A survey boat is carried by four webbing handles, fixed at both ends to a plastic flange. Each end needs a piece above the webbing and one under the flange to spread the load. Origin: midway between the end's two screws; x along the flange, y outboard; mm.

- Webbing end: 16 wide, 2 thick, with 4.5 holes at x ±14 for M4 screws.
- Flange: two bonded plastic skins, 6.6 thick in all.
- The flange is flat from y −9, where the deck's side begins, to y 13, where a rubber rail begins. At the boat's two foremost webbing ends the rail curves in, to y 7 at 23 mm ahead of the origin.
- Load: the laden boat weighs 53 kg and may hang on two handles. With a factor of two for a jerk, that is 260 N per webbing end.
- Wet, sunny, touched by hands.
- 1,920 a year.

At 1,920 a year, one shape should serve above and below. It is a plain 2 mm plate of 5052, laser-cut from nested sheet, tumbled because fingers touch it, then anodised.

The width is 16 mm, the same as the webbing's, and leaves 1 mm to the deck's side. The length is 44 mm, which puts 8 mm between each hole's centre and the end. The ends are half-rounds about the screws. At the two foremost webbing ends, the outer fore corner of a 46 x 17 mm plate with 4 mm radii would run 0.7 mm into the rail's lip, above and below the flange; the round end clears the lip by about 0.5 mm. Nor does it cut webbing or hands.

The bearing area is about 617 mm² after holes and round ends. At 260 N the plastic sees 0.42 MPa, where bare nuts would press on a small ring each. The two 4.5 mm holes match the webbing, and the symmetrical outline can't be fitted the wrong way round.

CAD program (CadQuery, mm):

```python
"""Handle clamp."""

import cadquery as cq

SIDES = (1, -1)  # signs of the two screws' x
CLEAR = {3: 3.4, 4: 4.5, 5: 5.5, 6: 6.6}  # clearance holes, ISO 273
CLAMP_L = 44
CLAMP_W = 16
CLAMP_T = 2
CLAMP_SCREW = 14

result = (
    cq.Workplane("XY")
    .slot2D(CLAMP_L, CLAMP_W)  # round ends clear the rail where it curves in
    .pushPoints([(end * CLAMP_SCREW, 0) for end in SIDES])
    .circle(CLEAR[4] / 2)
    .extrude(CLAMP_T)
)
```
